- Closes a service opening in the brushed stainless front of a cabinet and must lie flush, with nothing to catch a sleeve.
- Opening: 194 × 250 mm, corner radius 19.4 mm, in a panel 2.66 mm thick.
- Behind it lies a ledge 3 mm thick, showing 13 mm all round, which may be tapped.
- Taken off only for service, with a hand tool.
- Wiped with alcohol.
- 24 a year.

Flush means the same thickness as the panel, so I cut it from 2.66 mm brushed 304 and lay it on the ledge. The outline is 193.2 × 249.2 mm with 19 mm corners, which leaves a seam of 0.4 mm all round: narrow enough to look closed, wide enough for laser-cut edges.

Four countersunk M3 screws hold it, one at the middle of each side, 6 mm in from the opening's edge and so over the ledge. Their heads need a countersink 6.7 mm across and about 1.7 mm deep. In this sheet 1 mm remains under it; a 1.5 mm sheet would be cut through. Placed at the middles, the screws keep clear of the round corners. The holes are drilled and countersunk after the laser.

The model, in CadQuery:

```python
"""Corner cover."""

import cadquery as cq

HEAVY = 2.66
CLEAR = {3: 3.4, 4: 4.5, 5: 5.5, 6: 6.6, 10: 11}
CORNER_COVER = (194, 250)
COVER_R, COVER_SEAM, COVER_EDGE = 19, 0.4, 6


def cover_screws(size):
    x, y = size[0] / 2 - COVER_EDGE, size[1] / 2 - COVER_EDGE
    return [(0, -y), (0, y), (-x, 0), (x, 0)]


size = CORNER_COVER
screw = 3

result = (
    cq.Workplane("XY", origin=(0, 0, -HEAVY))
    .box(
        size[0] - 2 * COVER_SEAM,
        size[1] - 2 * COVER_SEAM,
        HEAVY,
        centered=(True, True, False),
    )
    .edges("|Z")
    .fillet(COVER_R)
    .faces(">Z")
    .workplane(origin=(0, 0, 0))
    .pushPoints(cover_screws(size))
    .cskHole(CLEAR[screw], 2 * 1.12 * screw, 90)
)
```
